A 3 kg battery pack lies in a tray on a robot's chassis, and this piece holds it down.

- Pack: 250 long, 90 wide, 72 high. This piece crosses it at mid-length.
- Foam pads 3 mm thick, pressed to 2, lie between this piece and the pack at both sides and on top.
- This piece stands on the tray's tongue, level with the pack's underside. The tongue is 60 mm wide and reaches 69 mm to either side of the pack's middle.
- Four M4 screws at 18 mm either way along the pack and 60 mm either way across it. They pass through the tongue into the chassis and are driven straight from above.
- Load: the pack's weight, 30 N, in any direction, since a robot may fall over.
- Staff remove it to change the pack. 120 a year.

This is a hat-shaped strip, so it is laser-cut from 1.5 mm DC01 sheet, bent four times and powder-coated. A fabric strap would need a buckle and would not keep the foam pressed to a set thickness.

Inside it measures 94 by 74 mm: the pack plus 2 mm of pressed foam at each side and on top. The pads take up the pack's tolerance, so the steel never has to be forced over it.

At 60 mm it is as wide as the tongue. If the robot lies so that the pack rests against one leg, take that leg alone: 30 N at half height, 37 mm, gives 1,110 N mm. Across the two 4.5 mm holes 51 mm of width is left, and the stress is 58 MPa, well under the steel's yield.

The feet reach 20 mm out from the legs. The screw heads stay 8 mm clear of the leg's outer face, so a driver comes down beside it. All bends have a 1.5 mm inside radius.

CAD program (FreeCAD, mm):

```python
"""Battery strap."""

import FreeCAD as App
import Part
from FreeCAD import Vector

CLEAR = {3: 3.4, 4: 4.5, 5: 5.5, 6: 6.6, 8: 9}  # clearance holes, ISO 273 medium


def corners(x, y, at=(0, 0)):
    """Four places at plus and minus x and y about a middle."""
    return [(at[0] + a * x, at[1] + b * y) for b in (-1, 1) for a in (1, -1)]


BATTERY, BATTERY_Y, TRAY_THICK, STRAP_WIDE = (250, 90, 72), 145, 1.5, 60
FOAM_FITTED = 2
STRAP_HOLES = corners(18, 60, (0, BATTERY_Y))


def shifted(holes, at):
    return [(at[0] + x, at[1] + y) for x, y in holes]


def skin(points, offset, radius):
    """Edges of one face of the sheet, offset to the left of a path with square corners."""
    normal = Vector(1, 0, 0)
    edges = []
    start = points[0] + normal.cross(points[1] - points[0]).normalize() * offset
    for before, corner, after in zip(points, points[1:], points[2:]):
        u = (corner - before).normalize()
        v = (after - corner).normalize()
        centre = corner + (v - u) * radius
        r = radius - normal.dot(u.cross(v)) * offset
        bend_start, bend_end = centre - v * r, centre + u * r
        bend_middle = centre + (u - v).normalize() * r
        edges.append(Part.LineSegment(start, bend_start).toShape())
        edges.append(Part.Arc(bend_start, bend_middle, bend_end).toShape())
        start = bend_end
    end = points[-1] + normal.cross(points[-1] - points[-2]).normalize() * offset
    edges.append(Part.LineSegment(start, end).toShape())
    return edges


def folded(path, thick, radius, wide):
    """Sheet bent along a path of corners, which lie in the middle of its thickness."""
    points = [Vector(-wide / 2, y, z) for y, z in path]
    edges = skin(points, thick / 2, radius + thick / 2) + skin(points, -thick / 2, radius + thick / 2)
    for p, q in ((points[0], points[1]), (points[-1], points[-2])):
        across = Vector(1, 0, 0).cross(q - p).normalize() * (thick / 2)
        edges.append(Part.LineSegment(p - across, p + across).toShape())
    profile = Part.Face(Part.Wire(Part.sortEdges(edges)[0]))
    return profile.extrude(Vector(wide, 0, 0))


half = TRAY_THICK / 2
side, top = BATTERY[1] / 2 + FOAM_FITTED + half, BATTERY[2] + FOAM_FITTED + half
strap = folded([(-side - 21, half), (-side, half), (-side, top), (side, top), (side, half), (side + 21, half)], TRAY_THICK, 1.5, STRAP_WIDE)
for x, y in shifted(STRAP_HOLES, (0, -BATTERY_Y)):
    strap = strap.cut(Part.makeCylinder(CLEAR[4] / 2, TRAY_THICK + 2, Vector(x, y, -1)))

result = strap
Part.show(result)
```
